Two cameras, 62 mm apart on a level line, look out through the front of a robot's head, and a window must cover them without disturbing the depth that they measure. The head's face curves from top to bottom with a 154 mm radius about a level line parallel to the cameras' spacing. The window's opening is 134 mm wide and 60 mm high; round it runs a 4.3 mm bonding ledge, 1.5 mm below the face. People should see the window, not the parts behind it. Indoor use, 50 a year.

Depth comes from the sideways difference between two pictures, so the pane may bend light up or down but not sideways. Curving it about one line parallel to the cameras' spacing does just that. A domed pane would also need a mould.

I cut it by laser from 1.5 mm cast acrylic and bend it warm over a form. That thickness brings it flush with the face. The sheet is smoke-tinted and passes about a quarter of the light, enough to hide the inside, though the cameras need longer exposures.

It measures 142 mm wide and 68 mm high, so it lies on 4 mm of the ledge on all sides and leaves a gap of 0.3 mm round its edge. The top and bottom 4 mm stay straight. It is bonded to the ledge; screw holes in thin acrylic would invite cracks.

The model, in build123d:

```python
"""Visor. Cast sheet, bent warm over a form.

Origin: where the head's pan and tilt axes cross, 20 below the middle of the window's opening; x runs along the cameras' spacing, z up, and the face looks along -y.
"""

import math
from build123d import *

FACE_LINE = [(-41, -27), (-46, 3), (-28, 86)]
VISOR_HALF, VISOR_Z, VISOR_SHEET = 71, (-14, 54), 1.5  # the pane is bent about a line parallel to the cameras' base, so that it shifts no depth
VISOR_LAND = 4
FACE = Edge.make_three_point_arc(*FACE_LINE)


def face_angle(z, along=0.0):
    return math.asin((z - FACE.arc_center.Y) / FACE.radius) + along / FACE.radius


def on_face(z, out=0.0, along=0.0, straight=0.0):
    """(y, z) from the face's point at height z: out of the face, up along its curve, then straight on."""
    a, r = face_angle(z, along), FACE.radius + out
    return FACE.arc_center.X - r * math.cos(a) + straight * math.sin(a), FACE.arc_center.Y + r * math.sin(a) + straight * math.cos(a)


(low, high), land = VISOR_Z, VISOR_LAND
outer, inner = ([on_face(low, out, land, -land), on_face(low, out, land), on_face((low + high) / 2, out), on_face(high, out, -land), on_face(high, out, -land, land)] for out in (0, -VISOR_SHEET))
with BuildPart() as visor:
    with BuildSketch(Plane.YZ):
        with BuildLine():
            ThreePointArc(*outer[1:4])
            Polyline(*outer[3:], inner[4], inner[3])
            ThreePointArc(*inner[1:4])
            Polyline(inner[1], inner[0], *outer[:2])
        make_face()
    extrude(amount=VISOR_HALF, both=True)

result = visor.part
```
